An optical encoder rides on a motor shaft on its own two bearings. This piece joins bearings, light source and circuit board. Datum: the face that its spring mount touches, positive rearward; angles anticlockwise seen from the rear.

- Bearings 12 x 21 x 5, the rear one ending at 11, bonded in and preloaded toward each other with 15 N.
- Glass disc 33.2 mm across, rear face at 15.2; its track is at radius 14.5.
- Board 46 mm across, with its sensor reaching 0.9 mm below it and 0.4 mm from the glass. M2 screws at radius 20, 0, 120 and 240°; 2.5 mm pins at radius 20, 90 and 270°.
- LED at radius 14.5, 270°: 4.7 mm can, 5.4 mm flange with a tab, fitted from the front.
- Spring ring 31 to 41 mm across, M2.5 screws at radius 18, 135 and 315°; it must flex elsewhere.
- Wires pass at radius 25.5.
- Up to 100 C; 500 yearly.

Sensor, disc and LED must line up, so one turned aluminium body holds them all. Its length follows from the stack: glass at 15.2, plus 0.4 of air and 0.9 of chip, puts the board's seat at 16.5 mm.

Two 21.03 mm seats leave room for adhesive. Between them a rib 1 mm thick, bored 18.5 mm, stops both outer rings, so the preload acts across it. A 35 mm cup gives the disc 0.9 mm all round.

The LED drops into a stepped hole, 5.6 then 4.8 mm, with a slot for its tab. The pin holes are reamed to 2.48 mm to grip the pins and so place the sensor over the track.

Two curved reliefs, 1 mm deep, leave only the pads round the spring screws touching. The spring can then bend both ways. At 46 mm across, the body matches the board and clears the wires.

The part in OpenSCAD (millimetres):

```openscad
// Encoder body.

$fn = 96;
eps = 0.01;

PIN_TIGHT = 0.02;  // off the reamed hole of an m6 pin that its fit alone holds
BOND = 0.03;  // room for adhesive
REAM = 0.2;  // a reamer's hole is drilled so much smaller, and deeper
REAM_RUN_OUT = 1;
PITCH = [[2, 0.4], [2.5, 0.45], [3, 0.5], [4, 0.7], [5, 0.8]];
MOUTH = 0.3;  // chamfer at a tapped or reamed hole
CHAMFER = 0.3;
ENCODER_BEARING = [12, 21, 5];  // 6801
BOARD_PIN = [2.5, 8];
BODY_D = 46;
BODY_L = 16.5;
BODY_CUP_D = 35;
BODY_RIB_D = 18.5;
BODY_RIB_L = 1;
BODY_FLOOR = 2 * ENCODER_BEARING[2] + BODY_RIB_L;
TRACK_R = 14.5;
SENSOR_ANGLE = 270;
LED_TAB_ANGLE = 45;
LED_HOLE_D = 4.8;  // its seat, with a slot for the tab
LED_BORE_D = 5.6;
LED_BORE_L = 5;
LED_SLOT_W = 2;
LED_SLOT_L = 4.2;
BOARD_M = 2;
BOARD_SCREW_R = 20;
BOARD_ANGLES = [0, 120, 240];
BOARD_DEEP = 5.5;
BOARD_PIN_ANGLES = [SENSOR_ANGLE - 180, SENSOR_ANGLE];
BOARD_PIN_DEEP = 5;
LEAF_ANGLE = 45;
FOOT_ANGLES = [LEAF_ANGLE, LEAF_ANGLE + 180];
EAR_M = 2.5;
EAR_R = 18;
EAR_DEEP = 6;
EAR_ANGLES = [LEAF_ANGLE + 90, LEAF_ANGLE + 270];
FLEX_R = 20;  // the body is relieved between the ears, so that the spring gives both ways
FLEX_W = 12;
FLEX_DEEP = 1;
FLEX_SWEEP = 124;
BODY_SEAT_D = ENCODER_BEARING[1] + BOND;


function polar(radius, angle) = [radius * cos(angle), radius * sin(angle)];

function tap_drill(size) = size - lookup(size, PITCH);

function ream_drill(size) = round((size - REAM) * 10) / 10;

function drilled_depth(size, deep) = deep + 3 * lookup(size, PITCH);


// What a drill and the tool that follows it take away, from a face at z = 0 downward.
module blind_hole(size, deep, drill, drilled) {
    rotate_extrude()
        polygon([
            [0, -drilled], [drill / 2, -drilled], [drill / 2, -deep], [size / 2, -deep],
            [size / 2, -MOUTH], [size / 2 + MOUTH, 0], [size / 2 + MOUTH, eps], [0, eps]
        ]);
}

module tapped_hole(size, deep) {
    blind_hole(size, deep, tap_drill(size), drilled_depth(size, deep));
}

module reamed_hole(size, deep) {
    blind_hole(size, deep, ream_drill(size), deep + REAM_RUN_OUT);
}

module from_rear(radius, angles, z) {
    for (angle = angles)
        translate([each polar(radius, angle), z])
            children();
}

module from_front(radius, angles, z) {
    for (angle = angles)
        translate([each polar(radius, angle), z])
            rotate([180, 0, 0])
                children();
}

module turned_body() {
    outer = BODY_D / 2;
    seat = BODY_SEAT_D / 2;
    rib = BODY_RIB_D / 2;
    cup = BODY_CUP_D / 2;
    rib_z = ENCODER_BEARING[2];
    rotate_extrude()
        polygon([
            // outside
            [outer - CHAMFER, 0], [outer, CHAMFER],
            [outer, BODY_L - CHAMFER], [outer - CHAMFER, BODY_L],
            // inside
            [cup + CHAMFER, BODY_L], [cup, BODY_L - CHAMFER],
            [cup, BODY_FLOOR],
            [seat + CHAMFER, BODY_FLOOR], [seat, BODY_FLOOR - CHAMFER],
            [seat, rib_z + BODY_RIB_L], [rib, rib_z + BODY_RIB_L],
            [rib, rib_z], [seat, rib_z],
            [seat, CHAMFER], [seat + CHAMFER, 0]
        ]);
}

module led_seat() {
    translate([each polar(TRACK_R, SENSOR_ANGLE), -eps]) {
        cylinder(d = LED_HOLE_D, h = BODY_FLOOR + 2 * eps);
        cylinder(d = LED_BORE_D, h = LED_BORE_L + eps);
        rotate(SENSOR_ANGLE + LED_TAB_ANGLE)
            linear_extrude(LED_BORE_L + eps)
                hull()
                    for (x = [LED_SLOT_W / 2, LED_SLOT_L - LED_SLOT_W / 2])
                        translate([x, 0])
                            circle(d = LED_SLOT_W);
    }
}

module flex_relief() {
    rotate(-FLEX_SWEEP / 2)
        rotate_extrude(angle = FLEX_SWEEP)
            translate([FLEX_R - FLEX_W / 2, -eps])
                square([FLEX_W, FLEX_DEEP + eps]);
    for (end = [-1, 1])
        rotate(end * FLEX_SWEEP / 2)
            translate([FLEX_R, 0, -eps])
                cylinder(d = FLEX_W, h = FLEX_DEEP + eps);
}


difference() {
    turned_body();
    led_seat();
    for (angle = FOOT_ANGLES)
        rotate(angle)
            flex_relief();
    from_front(EAR_R, EAR_ANGLES, 0)
        tapped_hole(EAR_M, EAR_DEEP);
    from_rear(BOARD_SCREW_R, BOARD_ANGLES, BODY_L)
        tapped_hole(BOARD_M, BOARD_DEEP);
    from_rear(BOARD_SCREW_R, BOARD_PIN_ANGLES, BODY_L)
        reamed_hole(BOARD_PIN[0] - PIN_TIGHT, BOARD_PIN_DEEP);
}
```
